A spinning plastic grip needs an axle that stays in its crank for good. Datum: the face of the thrust washer that the grip runs against, outward positive.

- Washer: 8.3 mm bore, 12 mm across, 1.5 mm thick, behind the datum.
- Crank eye, die-cast aluminium: 7.9 mm bore from -1.5 to -8 mm, where a 118° drill-point cone narrows it to 6.2 mm, then through to -11 mm; open behind.
- Grip: 8.25 mm bore. An inner seat at 32 mm must be held with 0.5 mm of end play; the hollow beyond it is 14 mm wide and open outward.
- The hand pushes with 100 N across the pin, centred at 32 mm.
- It must not loosen or turn in the eye.
- Damp kitchens.
- 50,000 a year.

Bending at the eye settles the diameter: 100 N × 33.5 mm on an 8 mm shank is 3,350 / 50.3 = 67 MPa, low for cold-headed steel. C10C is soft enough to rivet, and zinc plating keeps off rust.

The pin is a shoulder rivet. Its full 8 mm shank, knurled at the end, goes 6.5 mm into the eye, where it is 0.1 mm oversize for the bore. The bending is taken there, so the 6 mm tail only has to hold the pin in. The tail is riveted to an 8 mm head, 1.2 mm high, behind the eye.

At the other end a 12 mm head, 2.5 mm thick, has its underside at 32.5 mm, which leaves the grip its 0.5 mm of end play however hard the tail is riveted. The head passes down the grip's hollow during assembly. All steps can be headed from 8 mm wire.

The part in FreeCAD (millimetres):

```python
"""Grip pin."""

import math

import FreeCAD as App
import Part
from FreeCAD import Vector

EYE_L = 9.5
GRIP_SEAT = 32
GRIP_FLOAT = 0.5
PIN_D, PIN_HEAD_D, PIN_HEAD_T, PIN_SEAT, TAIL_D = 8, 12, 2.5, 6.5, 6
RIVET_D = 8
RIVET_H = 1.2
WASHER = (8.3, 12, 1.5)


def rounded(*points):
    """A polygon; a third number rounds that corner."""
    corners = [Vector(p[0], p[1], 0) for p in points]
    runs = []
    for i, (p, corner) in enumerate(zip(points, corners)):
        if len(p) == 2:
            runs.append([corner])
            continue
        r = p[2]
        back = (corners[i - 1] - corner).normalize()
        ahead = (corners[(i + 1) % len(corners)] - corner).normalize()
        half = back.getAngle(ahead) / 2
        inward = (back + ahead).normalize()
        setback = r / math.tan(half)
        runs.append([corner + back * setback,
                     corner + inward * (r / math.sin(half) - r),
                     corner + ahead * setback])

    edges = []
    for i, run in enumerate(runs):
        edges.append(Part.LineSegment(runs[i - 1][-1], run[0]).toShape())
        if len(run) == 3:
            edges.append(Part.Arc(*run).toShape())
    return Part.Face(Part.Wire(edges))


def turned(*points):
    """The solid that a profile of (x, radius) sweeps about the x axis."""
    return rounded(*points).revolve(Vector(0, 0, 0), Vector(1, 0, 0), 360)


def pin_profile(*tail):
    """A shoulder rivet, with x = 0 at the grip's washer. Its full shank goes knurled into the arm, so that the tail carries no bending."""
    head, shoulder = GRIP_SEAT + GRIP_FLOAT, -WASHER[2] - PIN_SEAT
    return [*tail, (shoulder - 0.3 * (PIN_D - TAIL_D), TAIL_D / 2, 0.2), (shoulder, PIN_D / 2), (head, PIN_D / 2, 0.2),
            (head, PIN_HEAD_D / 2, 0.3), (head + PIN_HEAD_T, PIN_HEAD_D / 2, 1), (head + PIN_HEAD_T, 0)]


face = -WASHER[2] - EYE_L
pin = turned(*pin_profile((face - RIVET_H, 0), (face - RIVET_H, RIVET_D / 2, 1), (face, RIVET_D / 2), (face, TAIL_D / 2)))

result = pin
Part.show(result)
```
